This is the lowest deck of a small quadcopter. With a deck above, it clamps the roots of four arms. Positions are x, y in mm from the midpoint of the rotors, with y toward the tail.

- Arm screws, M3: (±39, -83.5) and (±34.6, 7.6).
- Post screws, M3: (±14.5, -132.5), (±15, -83.5) and (±15, -11.5).
- Front arms leave 5.5 degrees ahead of sideways, rear arms 44.5 degrees behind.
- At full thrust each arm's inner end presses down with about 110 N beside its post screw.
- Two upright camera plates stand at (±10.5, -119.5), each with a tab 12 mm long and 2 mm thick that must drop in by hand with no more than 0.2 mm of play.
- Four screws with 5.7 mm heads hang from the deck above at (±15.25, -58.25) and (±15.25, -27.75). They must come out from below.
- The battery's straps come down through slots in the deck above, centred at (±22, -41), 28 mm long in y and 3.2 mm wide. They must go on through this deck and pass under it.
- Circuit boards above the middle need air.
- Low mass matters. Used outdoors; 2,000 a year.

The plate has to spread the arms' root loads between scattered screws and weigh little, so I rout it from 2.5 mm 6061-T6 and anodise it. Ears reach 43 mm from the centre line, just past the outer arm screws. Between them the plate narrows to about 26 mm a side, where no arm crosses.

Holes of 6.5 mm pass the hanging screws' 5.7 mm heads. A window 20.8 by 44 mm lets air up to the boards and still leaves 1.6 mm of metal beside those holes. Smaller windows take metal from the nose floor, from between the front arms and from under each root, clear of the screws.

The camera slots are 2.1 by 12.1 mm, so the tabs have 0.1 mm of play. A round cutter can't leave square corners, so a relief crosses each end of the slot and clears the tab's corners. Those slots need a 1.5 mm cutter; a 3 mm one does the rest.

The model, in CadQuery:

```python
"""Bottom plate."""

import math
import cadquery as cq

FRONT_SPAN, REAR_SPAN, MOTOR_LINES = 285, 244, 187
FRONT_SWEEP, REAR_SWEEP = 5.5, 44.5  # the arms' angles from straight sideways
BOTTOM_T = 2.5
NOSE_POST = (14.5, -132.5)
FRONT_POST = (15, -83.5)
REAR_POST = (15, -11.5)
M3_CLEAR = 3.2
STACK_Y, STACK_PITCH = -43, 30.5  # the standard 30.5 mm flight stack square
KEY_HOLE = 6.5  # passes a stack screw's head
STRAP_SLOT = (22, -41, 28, 3.2)  # x, y, length, width
NOSE = [(0, -127, 0), (6, -127, 3), (12.4, -136.4, 3.6), (18.6, -136.4, 3.8), (17.9, -112, 60)]
EARS = [(43, -89.5, 2), (43, -77.4, 2), (26, -70.5, 8), (26, -14, 30), (42.4, 7.2, 2.5), (34, 15.6, 2.5)]
BOTTOM_TAIL = [(11, -6, 8), (0, -6, 0)]
STACK_WINDOW = (-48, 20.8, 44)
NOSE_FLOOR_WINDOW = (-96, 20, 11)
WINDOW_CORNER = 4
FORK_WINDOW = (-79.7, 19, 10)  # between the front arms' roots
WAIST_SLOT = (STACK_PITCH / 2, STACK_Y, 18, 5)  # in the bottom plate, between the stack screws; x, y, length, width
ROOT_WINDOWS = [[(20.5, -86.4, 2), (34, -86.4, 2), (34, -79.6, 2), (20.5, -75, 2)], [(21.5, -10.5, 2), (31.6, 0.2, 2), (27.2, 4.6, 2), (16.4, -5.4, 2)]]  # under the arms
FRONT_BOLT, REAR_BOLT = 104, 122.5  # the outer arm screws
CAMERA_W = 19
CAMERA_Y = -119.5
CAMERA_PLATE_T, TAB_L, TAB_PLAY, TAB_RELIEF = 2, 12, 0.1, 1.7
CAMERA_PLATE_X = (CAMERA_W + CAMERA_PLATE_T) / 2


def rounded(corners):
    """A closed outline through (x, y, radius) corners."""
    arcs = []
    for before, corner, after in zip(corners[-1:] + corners[:-1], corners, corners[1:] + corners[:1]):
        p, radius = cq.Vector(*corner[:2]), corner[2]
        a, b = (cq.Vector(*before[:2]) - p).normalized(), (cq.Vector(*after[:2]) - p).normalized()
        half = math.acos(max(-1, min(1, a.dot(b)))) / 2
        leg = radius / math.tan(half)
        middle = p + (a + b).normalized() * (radius / math.sin(half) - radius)
        arcs.append([(v.x, v.y) for v in (p + a * leg, middle, p + b * leg)])
    outline = cq.Workplane("XY").moveTo(*arcs[-1][2])
    for start, middle, end in arcs:
        outline = outline.lineTo(*start).threePointArc(middle, end)
    return outline.close()


def symmetric(half):
    """The outline whose right half is given, from the centre line round to the centre line."""
    return rounded(half[1:-1] + [(-x, y, r) for x, y, r in half[-2:0:-1]])


def pairs(*points):
    return [(side * x, y) for x, y in points for side in (1, -1)]


def square(y, pitch):
    return pairs((pitch / 2, y - pitch / 2), (pitch / 2, y + pitch / 2))


def arm_point(x, y, angle, distance):
    """The point at a distance from the motor at (x, y), along its arm."""
    return x + distance * math.cos(math.radians(angle)), y + distance * math.sin(math.radians(angle))


ARM_BOLTS = pairs(
    arm_point(FRONT_SPAN / 2, -MOTOR_LINES / 2, 180 - FRONT_SWEEP, FRONT_BOLT),
    arm_point(REAR_SPAN / 2, MOTOR_LINES / 2, 180 + REAR_SWEEP, REAR_BOLT),
)
STACK_BOLTS = square(STACK_Y, STACK_PITCH)


def tab_slots(body):
    """Close slots for the camera plates' tabs; a relief across each end clears the tab's corners"""
    length, width = TAB_L + TAB_PLAY, CAMERA_PLATE_T + TAB_PLAY
    relief = (length - TAB_RELIEF) / 2
    return (
        body.pushPoints(pairs((CAMERA_PLATE_X, CAMERA_Y)))
        .rect(width, length)
        .cutBlind(BOTTOM_T)
        .pushPoints(pairs((CAMERA_PLATE_X, CAMERA_Y - relief), (CAMERA_PLATE_X, CAMERA_Y + relief)))
        .slot2D(width + TAB_RELIEF, TAB_RELIEF)
        .cutBlind(BOTTOM_T)
    )


plate = symmetric(NOSE + [(19, EARS[0][1], 2)] + EARS + BOTTOM_TAIL).extrude(BOTTOM_T)

for y, width, length in (STACK_WINDOW, NOSE_FLOOR_WINDOW, FORK_WINDOW):
    window = cq.Workplane("XY").center(0, y).rect(width, length).extrude(BOTTOM_T)
    plate = plate.cut(window.edges("|Z").fillet(WINDOW_CORNER))

plate = tab_slots(plate)

for corners in ROOT_WINDOWS:
    for side in (1, -1):
        plate = plate.cut(rounded([(side * x, y, r) for x, y, r in corners]).extrude(BOTTOM_T))

for slot in (STRAP_SLOT, WAIST_SLOT):
    plate = plate.pushPoints(pairs(slot[:2])).slot2D(*slot[2:], 90).cutBlind(BOTTOM_T)

plate = (
    plate.pushPoints(ARM_BOLTS + pairs(NOSE_POST, FRONT_POST, REAR_POST))
    .circle(M3_CLEAR / 2)
    .cutBlind(BOTTOM_T)
    .pushPoints(STACK_BOLTS)
    .circle(KEY_HOLE / 2)
    .cutBlind(BOTTOM_T)
)

result = plate
```
